In a clamped busbar joint, this part separates the outermost live plate from the earth plates. Datum: joint middle, x along the run, z up.

- The space between the live plate and the earth plates is 5 mm.
- Live side: the plate is 3 thick, with 22 mm holes at z = ±34. Beyond it is a slot for a 6 mm bar. When empty, the slot must stay 5 wide; the part opposite reaches 2.5 into it.
- Earth side: 2 mm plates, 134 high, slide in from both ends. Their empty slot must stay at least 1.5 open.
- Bar and plate tips stop 12 to 16 from the middle. Bars are bare up to 66 from it.
- Insulating tubes, 16 mm, pass at z = ±34.
- One 6 mm pin, at x = 38, z = 50, reaches up to 2.3 into the 5 mm space. The part serves front and rear, turned over about x, so the pin can meet either half of it.
- Covers leave z = ±68.5.
- 76 kN clamp, 690 V, 8 kV impulse.
- 800 needed yearly.

The part combines a plate, spacers and lead-in slopes in an insulator that must not creep under a warm clamp. BMC, hot compression moulded, gives all of that in one shot. Each length's contact of about 3,300 mm² takes 38 kN, or some 11 MPa.

The plate is 142 x 135 x 5. Its half length of 71 reaches 5 mm past the furthest bare metal, so no bare bar faces an earth plate.

On the live side, 21.4 mm collars stand 5.5 high: 3 through the live plate and 2.5 into the slot, which keeps it 5 wide. On the earth side they stand 1.7. Their 10.7 radius stays clear of tips at 12.

The earth side slopes 3.5 over 8 mm all round to lead the plates in. Blind pockets 2.5 deep take the pins and leave 2.5 mm of insulation behind them. Holes of 16.6 clear the tubes. Collars, holes and pockets have 1 degree of draft.

The model, in CadQuery:

```python
"""Outer insulator, laid flat: x along the run, the brief's z along y, live side up; the origin is in the middle of the 5 mm plate."""

import math

import cadquery as cq

PLAY = 0.2
BAR_T = 6
POLE_PITCH = 17
BOLT_Z = 34
SPLICE_T = 3
INSULATOR_H = 135
OUTER_INSULATOR_L = 142  # reaches over the wraps at any float, so that no bare bar faces an earth plate
COLLAR_D, COLLAR_H, EARTH_COLLAR_H, NOSE_L, EARTH_LEAD = 21.4, 5.5, 1.7, 8, 3.5
PIN_D = 6
PIN_X = 38
PIN_Z = 50
PIN_REACH = 4
SLEEVE_HOLE = 16.6
INSULATOR_T = POLE_PITCH - BAR_T - 2 * SPLICE_T
BOTH = (1, -1)
BOLTS = [(0, s * BOLT_Z) for s in BOTH]
PINS = [(PIN_X, s * PIN_Z) for s in BOTH]  # the upper place is used, front and rear


def insulator(length, leads, collars, parting=0):
    """Leads and collars are for the upper and lower face: a lead above 0 tapers the face all round, and collars locate the live plate and hold an empty slot open"""
    outline = cq.Sketch().rect(length, INSULATOR_H).vertices().fillet(NOSE_L + 1)
    body = (
        cq.Workplane("XY", origin=(0, 0, leads[1] - INSULATOR_T / 2))
        .placeSketch(outline)
        .extrude(INSULATOR_T - sum(leads))
    )
    for side, lead, collar in zip(BOTH, leads, collars):
        if lead:
            body = body.union(
                cq.Workplane("XY", origin=(0, 0, side * (INSULATOR_T / 2 - lead)))
                .placeSketch(outline)
                .extrude(side * lead, taper=math.degrees(math.atan2(NOSE_L, lead)))
            )
        body = body.union(
            cq.Workplane("XY", origin=(0, 0, side * INSULATOR_T / 2))
            .pushPoints(BOLTS)
            .circle(COLLAR_D / 2)
            .extrude(side * collar, taper=1)
        )
    return (
        body.copyWorkplane(cq.Workplane("XY", origin=(0, 0, parting)))
        .pushPoints(BOLTS)
        .circle(SLEEVE_HOLE / 2)
        .cutBlind(POLE_PITCH, both=True, taper=-1)
    )


result = (
    insulator(OUTER_INSULATOR_L, (0, EARTH_LEAD), (COLLAR_H, EARTH_COLLAR_H), INSULATOR_T / 2)
    .copyWorkplane(cq.Workplane("XY", origin=(0, 0, -INSULATOR_T / 2)))
    .pushPoints(PINS)  # blind rooms for the pins' tips
    .circle((PIN_D + 1) / 2)
    .cutBlind(PIN_REACH - EARTH_COLLAR_H + PLAY, taper=1)
)
```
